An aluminium robot arm has a round opening of about 134 mm at its shoulder, through which the screws of the joint are tightened. This part closes it against weld spatter and dust. It lies in a recess 158 mm across and up to 4 mm deep, where four M4 threads stand on a 146 mm circle; the nearest screw head inside is 25 mm below the recess. The arm's face rounds off toward its sides, so the recess's wall is only about 1 mm high there, and at one spot almost nothing. It carries no load and is removed only for service. 300 a year are wanted.

With 25 mm of room below and no load, a flat disc is enough. It is laser-cut from 3.04 mm aluminium 5052-H32 and painted. At about 0.16 kg it is a third of the weight of the same disc in steel, and it doesn't rust where spatter chips the paint.

The disc is 157 mm across, which leaves 0.5 mm all round in the recess and an overlap of about 11 mm over the opening's edge. Where the recess is 4 mm deep, it lies 1 mm below the rim. At the arm's sides the rim is lower and the disc's edge stands 2 to 3 mm proud of it, so the edge is deburred and rounded before painting. Four 4.5 mm holes match the threads, and their centres are 5.5 mm from the edge. Being flat, it fits either way up.

CAD program (build123d, mm):

```python
"""J2 hub cover."""

import math
from functools import cache
from typing import NamedTuple
from build123d import *

def ring(pcd, count, start=0.0, at=(0, 0)):
    """Points on a bolt circle."""
    turns = [math.radians(start + 360 * k / count) for k in range(count)]
    return tuple((at[0] + pcd / 2 * math.cos(a), at[1] + pcd / 2 * math.sin(a)) for a in turns)


LOWER_ARM_L = 630
CLEARANCE = {3: 3.4, 4: 4.5, 5: 5.5, 6: 6.6, 8: 9, 10: 11, 16: 18}
SHEET = 3.04


class Cycloidal(NamedTuple):
    od: float
    pilot: float
    front: float
    case_holes: tuple
    case_screw: int
    carrier: float
    face: float
    carrier_holes: tuple
    carrier_screw: int
    bore: float
    ratio: float


J2_GEAR = Cycloidal(183, 156, 40, ring(170, 16, 11.25), 6, 130, 52, ring(100, 12, 15), 10, 40, 121)
J3_GEAR = Cycloidal(133, 112, 36, ring(123, 12, 15), 5, 92, 46, ring(68, 9), 8, 28, 126)
CASE_FLANGE = 14
RING_Y = -85
GEAR_SEAT_Y = RING_Y + CASE_FLANGE
ARM_Y = -93
HUB_R, HEAD_R = 96, 76
ARM_ROWS = ((-HUB_R, -96, 96, 0, 92, 6, 44), (45, -80, 106, 0, 92, 6, 44), (105, -24, 120, 0, 92, 5.5, 44), (170, 20, 134, 0, 91, 5, 44),
            (245, 37, 142, 0, 90, 5, 44), (330, 35, 141, 0, 89, 5, 44), (410, 22, 130, 0, 87, 5, 44), (480, 1, 114, 0, 85, 5, 44),
            (545, -36, 96, 0, 82, 5.5, 44), (595, -68, 83, 0, 80, 6, 44), (LOWER_ARM_L + HEAD_R, -76, 76, 0, 80, 6, 44))
ARM_POCKETS = (122, 88)
CARRIER_PINS, ARM_MARKS = ((34, 0), (-38, 0)), (((0, -86.5), (0, -98)), ((0, 72), (0, 84)))
HUB_COVER_DS = (157, 122)
HUB_COVER_RIM = 5.5


class Blank(NamedTuple):
    """A sheet metal piece: flat pattern, thickness and bends."""
    flat: Sketch
    t: float
    bends: tuple = ()


def fold(blank):
    """Extrudes a Blank and folds it, into the part that is being built."""
    rest, place, parts = Solid.extrude(blank.flat.face(), (0, 0, blank.t)), Location(), []
    for bend in blank.bends:
        past = lambda x: Pos(x, bend.span[0], -1) * Solid.make_box(2000, bend.span[1] - bend.span[0], blank.t + 2)
        flap, length = Compound((rest & past(bend.start)).solids()), bend.allowance(blank.t)
        centre = Vector(bend.start, 0, blank.t + bend.radius if bend.angle > 0 else -bend.radius)
        knees = [Solid.revolve(face, abs(bend.angle), Axis(centre, (0, -bend.angle, 0))) for face in flap.faces().filter_by(Axis.X).group_by(Axis.X)[0]]
        parts += [place * solid for solid in (*(rest - past(bend.start)).solids(), *knees)]
        rest = Compound((flap & past(bend.start + length)).solids())
        place = place * Pos(centre) * Rot(0, -bend.angle, 0) * Pos(-centre) * Pos(-length, 0, 0)
    add([*parts, *(place * solid for solid in rest.solids())])


class ArmEnd(NamedTuple):
    x: float
    gear: Cycloidal
    pocket: float
    height: float
    cover: float
    pin: tuple
    mark: tuple

    @property
    def floor(self):
        """How deep the carrier's face lies in the arm."""
        return ARM_Y - GEAR_SEAT_Y + self.gear.face

    @property
    def cover_screws(self):
        return ring(self.cover - 2 * HUB_COVER_RIM, 4, 45)


ARM_ENDS = tuple(map(ArmEnd, (0, LOWER_ARM_L), (J2_GEAR, J3_GEAR), ARM_POCKETS, (ARM_ROWS[0][4], ARM_ROWS[-1][4]), HUB_COVER_DS, CARRIER_PINS, ARM_MARKS))


@cache
def hub_cover_blank(end):
    with BuildSketch() as flat:
        Circle(end.cover / 2)
        with Locations(*end.cover_screws):
            Circle(CLEARANCE[4] / 2, mode=Mode.SUBTRACT)
    return Blank(flat.sketch, SHEET)


end = ARM_ENDS[0]

with BuildPart() as cover:
    fold(hub_cover_blank(end))

result = cover.part
```
